An M10 screw tensions a robot's rubber track by pushing its front idler forward, and this part is the fixed nut that the screw pushes against, with up to 6 kN when the robot reverses hard. Measured from the idler's axis (back, up), it sits on two welded studs of 19.95 mm diameter at (106, -24) and (150, -24), whose pitch may be 1 mm out, and it fills 20 mm of their length. The screw points at the idler's axis and its 16 mm hexagon head ends up about 150 mm behind it. Beside the block slides a plate whose top edge is 3 mm below the axis, and a spanner must turn the head above that edge. Salt, sand and 20 pieces a year complete the picture.

A nut that can't turn, on two studs that aren't quite at their pitch: that suits a block cut from 20 mm 6061-T6 plate, black anodised against salt. The outline is laser-cut, and only the hole, the slot and the thread need machining.

The front stud gets a round 20.6 mm hole, and the back one a slot of the same width with 1.5 mm of float each way, which takes up the pitch error.

The screw's axis rises 9 degrees to the back. At the head it is 23 mm above the idler's axis, so a spanner clears the sliding plate; a level screw would put the lower 5 mm of the head beside it.

A lug 24 mm long gives the M10 thread 2.4 diameters in aluminium. The screw's line passes 40 mm from the front stud, so 6 kN also tips the block. Together this puts about 9 kN on that stud, or 9,000 / (20 x 20) = 22 MPa.

CAD program (build123d, mm):

```python
"""Tension block. The back stud stands in a slot, which takes up the studs' error in pitch"""

import math
from build123d import *

IDLER = (-484, 215)
ARM_T = 20
SLIDE_W = 20.6
STUDS = [(-378, 191), (-334, 191)]
STUD_FLOAT = 1.5
TENSION_RISE = 9
TENSION_LUG = (95, 119)                              # along the screw, from the idler's centre
ADD, CUT = Mode.ADD, Mode.SUBTRACT


def polar(r, angle, about=(0, 0)):
    return (about[0] + r * math.cos(math.radians(angle)), about[1] + r * math.sin(math.radians(angle)))


def outline(corners, plane=Plane.XY):
    """A face through corners (x, y); a third number rounds that corner."""
    points, ends, edges = [Vector(c[0], c[1]) for c in corners], [], []
    for k, (corner, p) in enumerate(zip(corners, points)):
        if len(corner) < 3 or not corner[2]:
            ends.append((p, None, p))
            continue
        a, b = (points[k - 1] - p).normalized(), (points[(k + 1) % len(points)] - p).normalized()
        half = math.acos(a.dot(b)) / 2
        back = corner[2] / math.tan(half)
        ends.append((p + a * back, p + (a + b).normalized() * (corner[2] / math.sin(half) - corner[2]), p + b * back))
    for (start, middle, end), after in zip(ends, ends[1:] + ends[:1]):
        edges += [Edge.make_three_point_arc(start, middle, end)] if middle else []
        edges += [Edge.make_line(end, after[0])] if (after[0] - end).length > 1e-6 else []
    face = Face(Wire(edges))
    return plane * (face if face.normal_at().Z > 0 else -face)


def wrap_angles(circles):
    """For circles (x, y, r) taken anticlockwise: the direction from each centre in which a band leaves it."""
    return [math.degrees(math.atan2(b[1] - a[1], b[0] - a[0]) - math.acos((a[2] - b[2]) / math.dist(a[:2], b[:2]))) for a, b in zip(circles, circles[1:] + circles[:1])]


def band(circles, grow=0, plane=Plane.XY):
    """The face inside a band drawn round circles (x, y, r)."""
    angles, edges = wrap_angles(circles), []
    for k, c in enumerate(circles):
        after, sweep = circles[(k + 1) % len(circles)], (angles[k] - angles[k - 1]) % 360
        edges.append(Edge.make_three_point_arc(*(polar(c[2] + grow, angles[k - 1] + sweep * f, c) for f in (0, 0.5, 1))))
        edges.append(Edge.make_line(polar(c[2] + grow, angles[k], c), polar(after[2] + grow, angles[k], after)))
    return plane * Face(Wire(edges))


def slot(a, b, width, plane=Plane.XY):
    return band([(*a, width / 2), (*b, width / 2)], plane=plane)


def rod(a, b, d, mode=ADD):
    add(Solid.make_cylinder(d / 2, (Vector(b) - Vector(a)).length, Plane(a, z_dir=Vector(b) - Vector(a))), mode=mode)


def holes(plane, points, d, reach=12):
    """Holes square to a plane, `reach` to each side of it."""
    with Locations(plane), Locations(*points):
        Cylinder(d / 2, 2 * reach, mode=CUT)


SLIDE_Y, SLIDE_Z = [y - IDLER[0] for y, _ in STUDS], STUDS[0][1] - IDLER[1]


def on_screw(along, up=0):
    return polar(up, TENSION_RISE + 90, polar(along, TENSION_RISE))


(front, back), (near, far), low, high = SLIDE_Y, TENSION_LUG, SLIDE_Z - 16, SLIDE_Z + 16
with BuildPart() as nut:
    extrude(outline([(front - 17, low, 12), (back + 18, low, 12), (back + 18, high, 12), (far + 2.5, high, 3), on_screw(far, -10), (*on_screw(far, 11), 2), (*on_screw(near, 11), 2),
                     on_screw(near, -10), (front - 17, high - 6, 5)]), ARM_T / 2, both=True)
    holes(Plane.XY, [(front, SLIDE_Z)], SLIDE_W, ARM_T)
    extrude(slot((back - STUD_FLOAT, SLIDE_Z), (back + STUD_FLOAT, SLIDE_Z), SLIDE_W), ARM_T, both=True, mode=CUT)
    rod((*on_screw(near - 1), 0), (*on_screw(far + 1), 0), 10, CUT)

result = nut.part
```
